A rover's wheel leg turns on a fixed 16 mm pin, and this piece is the leg's root: it holds two flanged plain bushes, 18 mm outside and 12 mm long with a 1 mm flange, in the 47.5 mm of pin between a side plate and an end washer. Two 6 mm straps, 26 mm wide and 20 mm apart, clasp it, centred 26.1 mm from the pin's axis, and two 6 mm shoulder screws cross straps and piece there, 11 and 36 mm from the side plate. A kerb puts 980 N along the leg, 223 mm out from that plate; twelve are needed a year, for use outdoors.

The pin's free length fixes the width: 45 mm of body and two 1 mm flanges leave 0.5 mm of play. I use all of it, because the bushes take the kerb's moment as a couple. From the middle of the piece it is 980 N × 199.5 mm = 196 N m. Over 35 mm between bush centres that gives up to 6.1 kN, or 32 MPa on a 16 × 12 mm bush.

The two shoulder screws, 25 mm apart, carry up to 8.3 kN each. Over 6 × 20 mm this bears with 69 MPa, well below the 240 MPa proof stress of 6061-T6.

Round the 18 mm bore a 13 mm radius leaves a 4 mm wall. It stands above the 20 mm body, so a 7.5 mm fillet leads down to the flat and ends 10.7 mm from the pin, 2.4 mm before the straps begin. The outline is milled from bar, and the screw holes are finished to fit the shoulders.

The part in build123d (millimetres):

```python
"""Knuckle. x runs along the leg and z along the pin's axis; z = 0 is the body's inner end, one bush flange (1 mm) out from the side plate."""

import math
from build123d import *

RAIL = 20
KNUCKLE_X, KNUCKLE_W, KNUCKLE_L, KNUCKLE_R, KNUCKLE_BLEND, KNUCKLE_BOLTS = 38, 45, 39, 13, 7.5, (10, 35)
ARM_X = 200
ELBOW_U = 108
ELBOW_ANGLE = 55
FIT_D = 6
INNER_L = (ARM_X - KNUCKLE_X - KNUCKLE_W) / math.sin(math.radians(ELBOW_ANGLE))
ROOT_U = ELBOW_U - INNER_L * math.cos(math.radians(ELBOW_ANGLE))
Y = Vector(0, 1, 0)
Z = Vector(0, 0, 1)


def at(origin, z=Z, x=None):
    return Plane(origin=origin, x_dir=x, z_dir=z).location


FLANGED_BUSH_OD = 18  # housing bore

with BuildPart() as knuckle:
    with BuildSketch() as outline:
        Rectangle(KNUCKLE_L, RAIL, align=(Align.MIN, Align.CENTER))
        Circle(KNUCKLE_R)
        fillet([v for v in outline.vertices() if 0 < v.X < KNUCKLE_R], KNUCKLE_BLEND)
        Circle(FLANGED_BUSH_OD / 2, mode=Mode.SUBTRACT)
    extrude(amount=KNUCKLE_W)
    chamfer([e for e in knuckle.edges().filter_by(GeomType.CIRCLE) if e.is_closed], 0.3)
    with Locations(*[at((ROOT_U, 0, z), Y) for z in KNUCKLE_BOLTS]):
        Cylinder(FIT_D / 2, RAIL, mode=Mode.SUBTRACT)

result = knuckle.part
```
